- Carries the turning head of a robot car on a 9 g servo. Pupils pull it off the deck by hand and put it back.
- Datum: the head's axis at deck height, z up.
- Deck: eight magnets under 3.6 mm mouths, 0.5 mm deep, at x ±4 and ±28, y ±12. They hold steel pins of 3 × 5 mm, which this part carries.
- Servo: shaft on the axis. Body 22.5 × 12 mm, centred at x −5.25, reaching 18.5 mm below its ears. The ears take 1.7 × 6.5 mm tapping screws 27.8 mm apart and are 2.5 mm thick.
- The servo's lead leaves the body at its −x end and must go in with it.
- Loads: a 20 g head; 0.13 N m about the axis when the servo stalls.
- 400 a year, for indoor use.

A deep pocket on a wide foot, 400 times a year, suits printing: no tool, and no support when it stands on its foot. The material is ABS.

The foot is 62 × 30 × 6 mm, enough to surround all eight pins. They sit in holes 4.5 mm deep and project 0.5 mm into the deck. At stall the four outer pins, 30.5 mm from the axis, would take 0.13 / (4 × 0.0305) = 1.1 N each.

Four notches under the long edges, 3 mm high and 7.4 mm deep, let fingertips lift it straight off the magnets.

The tower is 42 × 16 mm and 21.5 mm high: 18.5 mm of servo, 0.5 mm of air and a 2.5 mm bottom. The pocket is 24.4 mm long. With the servo pushed to one end, that leaves 1.9 mm for the lead on its way down to a 9 × 8 mm window. The screw pilots are drilled to 1.35 mm, 5.6 mm deep, for 4 mm of thread.

CAD program (CadQuery, mm):

```python
"""Servo holder."""

import cadquery as cq

SIDES = (-1, 1)


def corners(x, y):
    return [(i * x, j * y) for j in SIDES for i in SIDES]


TAPPING_PILOT, PILOT_DEPTH = 1.35, 5.6  # for 1.7 x 6.5 tapping screws
EDGE_BREAK = 0.4
SEAT_PITCH = 24
SEAT_X = 16
MAGNET_D = 3
GLUE_PLAY = 0.1
SEAT_SINK = 0.5
KEEPER_L = 5  # length of the steel pins; the magnets stay in the deck
SEAT_MAGNETS = [(side * SEAT_X + x, y) for side in SIDES for x, y in corners(SEAT_PITCH / 2, SEAT_PITCH / 2)]
FLANGE = (62, 30, 3)
FLANGE_H = 6
TOWER = (42, 16)
TOWER_H = 21.5
PRY_X, PRY_FOOT, PRY_TOP, PRY_H, PRY_DEPTH, PRY_R, TOWER_BLEND = 15.2, 14.5, 10, 3, 7.4, 1.5, 1.2
LEAD_WINDOW, LEAD_WINDOW_Z, SERVO_POCKET, PRINT_PLAY = (9, 8), 12, (24.4, 12.6), 0.25  # the pocket lets the servo in with its lead
SERVO_X = -5.25
SERVO_DOWN = 18.5
EAR_PITCH = 27.8
EAR_SCREWS = [(SERVO_X + side * EAR_PITCH / 2, 0) for side in SIDES]


def edges_within(x, size, z):
    """Edges at height z inside a rectangle of the given size, centred on (x, 0)."""
    dx, dy = size[0] / 2 + 0.5, size[1] / 2 + 0.5
    return cq.selectors.BoxSelector((x - dx, -dy, z - 0.1), (x + dx, dy, z + 0.1), boundingbox=True)


holder = (
    cq.Workplane("XY")
    .rect(*FLANGE[:2])
    .extrude(FLANGE_H)
    .edges("|Z")
    .fillet(FLANGE[2])
    .faces(">Z")
    .edges()
    .chamfer(0.8)
)
tower = cq.Workplane("XY").rect(*TOWER).extrude(TOWER_H).edges("|Z").fillet(0.6)
holder = holder.union(tower).edges(edges_within(0, TOWER, FLANGE_H)).fillet(TOWER_BLEND)

# finger notches to lift it off its magnets
for side in SIDES:
    for x in (-PRY_X, PRY_X):
        notch = (
            cq.Workplane("XZ", origin=(x, side * FLANGE[1] / 2, 0))
            .polyline([(-PRY_FOOT / 2, 0), (PRY_FOOT / 2, 0), (PRY_TOP / 2, PRY_H), (-PRY_TOP / 2, PRY_H)])
            .close()
            .extrude(PRY_DEPTH, both=True)
            .faces(">Z")
            .edges("|Y")
            .fillet(PRY_R)
        )
        holder = holder.cut(notch)

pocket = cq.Workplane("XY", origin=(SERVO_X, 0, TOWER_H)).rect(*SERVO_POCKET).extrude(-(SERVO_DOWN + 0.5))
holder = holder.cut(pocket).edges(edges_within(SERVO_X, SERVO_POCKET, TOWER_H)).chamfer(EDGE_BREAK)

lead_window = cq.Workplane("XY").box(10, *LEAD_WINDOW).translate((-TOWER[0] / 2, 0, LEAD_WINDOW_Z))
pilots = (
    cq.Workplane("XY", origin=(0, 0, TOWER_H))
    .pushPoints(EAR_SCREWS)
    .circle(TAPPING_PILOT / 2)
    .extrude(-PILOT_DEPTH)
)
seats = (
    cq.Workplane("XY")
    .pushPoints(SEAT_MAGNETS)
    .circle((MAGNET_D + GLUE_PLAY + PRINT_PLAY) / 2)
    .extrude(KEEPER_L - SEAT_SINK)
)
holder = holder.cut(lead_window).cut(pilots).cut(seats)

result = holder
```
